- Supports an 8 mm steel deck between two cross members of a cart; each piece looks after a strip 144 mm wide.
- Datum: the back of the first cross member, a channel 120 mm deep lying open toward this piece. Its back is 6 mm thick; its upper flange is 55 mm wide, 6 mm thick, and touches the deck.
- The next upright face stands at 396 mm.
- Fillet welds run in the corners where deck and cross members meet.
- A foot of 100 x 100 mm may press with 24.5 kN anywhere above.
- Keep within the cross members' depth; cables pass below.
- 960 a year.

With 960 a year and only a flat outline needed, this is a laser-cut rib of 8 mm S235. It runs from the inside of the first channel's back to the next face, 390 mm, so both ends can be welded to something upright.

Depth is 80 mm. Together with its 144 mm of deck the rib has a section modulus of about 16.7 cm³. If it took the whole foot alone on free ends, the moment would be 24.5 kN x (390 / 4 - 100 / 8) = 2.1 kN m, or 125 MPa. Neighbouring ribs and welded ends lower that.

The first channel's upper flange is in the way. A notch 15 mm deep lets the rib pass beneath its 6 mm with room for the weld, then slopes up to the deck. The far upper corner is cut off by 15 mm for the same reason.

The notch, not mid-span, is the most heavily stressed place. There the rib is 65 mm deep and has no deck joined to it, which leaves 5.6 cm³. With the foot's edge where the rib meets the deck, 70 mm from the datum, the near end of a rib alone on free ends carries 24.5 kN x 276 / 390 = 17.3 kN. At the notch's corner, 49 mm from that end, this makes 0.85 kN m, or about 151 MPa. S235 yields at 235 MPa, so the notch holds.

The part in CadQuery (millimetres):

```python
"""Long stiffener."""

import cadquery as cq

PLATE = 8  # deck and frame
HATCH_L = 545
HATCH_Y = -265
LEDGE_W = 50
LEDGE_LAP = 24.5
LEDGE_Y = HATCH_L / 2 - LEDGE_LAP + LEDGE_W / 2
FACE_Y = 1235
CORNER_T = 6
END_Y = FACE_Y - CORNER_T - PLATE  # inner face of the end plates
SNIPE = 15  # corners cut off ribs to pass the fillet welds
CHANNEL_W = 55
CHANNEL_T = 6
BAY = LEDGE_Y + LEDGE_W / 2  # half the battery bay
REAR_PITCH = (END_Y - HATCH_Y - BAY) / 3
STIFFENER_H = 80


def plate(points, thick):
    """A flat plate on z = 0 through points (x, y)."""
    return cq.Workplane("XY").polyline(points).close().extrude(thick)


def rib_top(pitch):
    """A rib's upper edge, from the back of one cross beam to the inside of the one before, notched round the channel's upper flange."""
    return [(pitch, -SNIPE), (pitch - SNIPE, 0), (CHANNEL_W + SNIPE, 0), (CHANNEL_W, -SNIPE), (CHANNEL_T, -SNIPE)]


pitch = REAR_PITCH

result = plate([(CHANNEL_T, -STIFFENER_H), (pitch, -STIFFENER_H), *rib_top(pitch)], PLATE)
```
